Behind three drawers of a tool chest, one sliding piece must hold them all while the lid is shut and free them when a spring lifts it, 20,000 a year. Heights are from the bench and distances forward from the back wall: the drawers carry 0.5 mm spring leaves with top faces at 25.5, 80.5 and 135.5 mm, each with a slot 8 mm wide from 17.4 to 29.4 mm and its rear end at 13.9 mm, and a drawer pushed in late must duck its leaf past. The piece runs in a 3.3 x 7.8 mm slot (5 to 12.8 mm, top at 16.6 mm), through a tray at 192 mm open to 28.3 mm, and under a roof at 245 mm with a 3.3 x 8.8 mm slot centred at 19.4 mm, where the lid's sloping plate presses at 256 mm; the 10 mm spring stands 20 mm tall on the tray, centred at 14.2 mm, and one drawer may be pulled with 200 N.

Everything lies in one plane, so a flat blank can do it all: 2.5 mm S355, pierced and blanked in one hit, tumbled and zinc plated.

Each hook reaches 4 mm below the top of its leaf. Its back face is upright and stands 1.5 mm from the slot's end, so a pull cannot cam it out. Its nose slopes, so a late drawer's leaf is pushed down and snaps up behind.

The body is 12 mm deep behind the drawers. A 200 N pull at the middle one, between guide and tray, gives 8,170 Nmm / 60 mm³ = 136 MPa.

A window 11.6 mm wide holds the spring, which pushes on its upper edge. The bar rises 9 mm until its shoulder meets the roof, and the hooks are then 5 mm clear. Its top is an 8 mm round, which slides easily on the lid's sloping plate.

CAD program (FreeCAD, mm):

```python
"""Lock bar, lid shut: z is the height from the bench; y runs backward from the middle of the case, with the back wall's inner face at y = 110.4."""

import FreeCAD as App
import Part
from FreeCAD import Vector
from math import cos, radians, tan

DEPTH = 222
CASE_H = 252
T = 0.6  # sheet of the case
BACK = DEPTH / 2
OPENING_H = 191
TRAY_Z = OPENING_H + T
TD = 0.5  # sheet of the drawers
PAN_D = 190
DRAWER_Z = [25 + 55 * k for k in range(3)]
SHUT_Y = 2 - BACK
LEAF_W = 12.5
KNUCKLE_D = 3.4
HINGE_Z = CASE_H - 0.5
TL = 0.6
LID_BACK = BACK + KNUCKLE_D + TL
BRIDGE = 3.5
LOCK_PLAY = 1.5
HOOK_H, BARB, NOSE, TENON, PLUNGER = 8, 4, 9, 7, 8
NOSE_Y = SHUT_Y + PAN_D + LOCK_PLAY
BAR_T, BAR_Y, BAR_BACK, PLUNGER_Y = 2.5, NOSE_Y + NOSE + BRIDGE + 2 * LOCK_PLAY, BACK - T - 0.4, NOSE_Y + 8.5
BAR_TRAVEL, OVERTRAVEL = 9, 1.5
SPRING_D = 10
SPRING_L = 20
SPRING_AT = Vector(0, (NOSE_Y + BAR_BACK) / 2, TRAY_Z + T)
GUIDE_H = 16
COVER_T = 0.8
COVER_H = 52
COVER_Z = TRAY_Z + T + COVER_H / 2
LUG_T = 1.5
LUG_Z = HINGE_Z + LEAF_W + 3
LUG_SLOPE = 20
LUG_BEND = Vector(0, LID_BACK - TL - 2 * LUG_T, LUG_Z)  # the centre of its fold
PLUNGER_Z = LUG_Z - (LUG_BEND.y - PLUNGER_Y) * tan(radians(LUG_SLOPE)) - (2 * LUG_T + PLUNGER / 2) / cos(radians(LUG_SLOPE))


def outline(points):
    return Part.makePolygon([Vector(-BAR_T / 2, y, z) for y, z in points])


def plate(wire):
    return Part.Face(wire).extrude(Vector(BAR_T, 0, 0))


tip, seat = T + 2 * OVERTRAVEL, T + GUIDE_H + OVERTRAVEL
sill, shoulder = TRAY_Z - BAR_TRAVEL - 1, COVER_Z + COVER_H / 2 + COVER_T - BAR_TRAVEL  # the shoulder stops under the upper guide's roof
bar = plate(outline([
    (BAR_Y, tip), (BAR_Y + TENON, tip), (BAR_Y + TENON, seat), (BAR_BACK, seat), (BAR_BACK, shoulder),
    (NOSE_Y, shoulder), (NOSE_Y, sill), (BAR_Y, sill - 16), (BAR_Y, tip),
]))

front, back = PLUNGER_Y - PLUNGER / 2, PLUNGER_Y + PLUNGER / 2
plunger_end = Part.Arc(
    Vector(-BAR_T / 2, front, PLUNGER_Z),
    Vector(-BAR_T / 2, PLUNGER_Y, PLUNGER_Z + PLUNGER / 2),
    Vector(-BAR_T / 2, back, PLUNGER_Z),
).toShape()
plunger_sides = outline([(back, PLUNGER_Z), (back, shoulder), (front, shoulder), (front, PLUNGER_Z)])
plunger = plate(Part.Wire([plunger_end] + plunger_sides.Edges))
bar = bar.fuse(plunger)

# the spring's window
window_w = SPRING_D + 1.6
window_h = SPRING_AT.z + SPRING_L - sill
window = Part.makeBox(2 * BAR_T, window_w, window_h, Vector(-BAR_T, SPRING_AT.y - window_w / 2, sill))
corners = [e for e in window.Edges if e.BoundBox.XLength > BAR_T]
window = window.makeFillet(0.8, corners)
bar = bar.cut(window)

hooks = []
for z in DRAWER_Z:  # a closing drawer's catch ducks under the sloped nose
    hook = plate(outline([
        (NOSE_Y + y, z + TD + h)
        for y, h in [
            (0, HOOK_H + OVERTRAVEL), (0, OVERTRAVEL), (NOSE - 0.7, -BARB), (NOSE, -BARB), (NOSE, OVERTRAVEL),
            (BAR_Y - NOSE_Y, OVERTRAVEL), (BAR_Y - NOSE_Y, HOOK_H + OVERTRAVEL), (0, HOOK_H + OVERTRAVEL),
        ]
    ]))
    hooks.append(hook)
bar = bar.multiFuse(hooks).removeSplitter()

result = bar
Part.show(result)
```
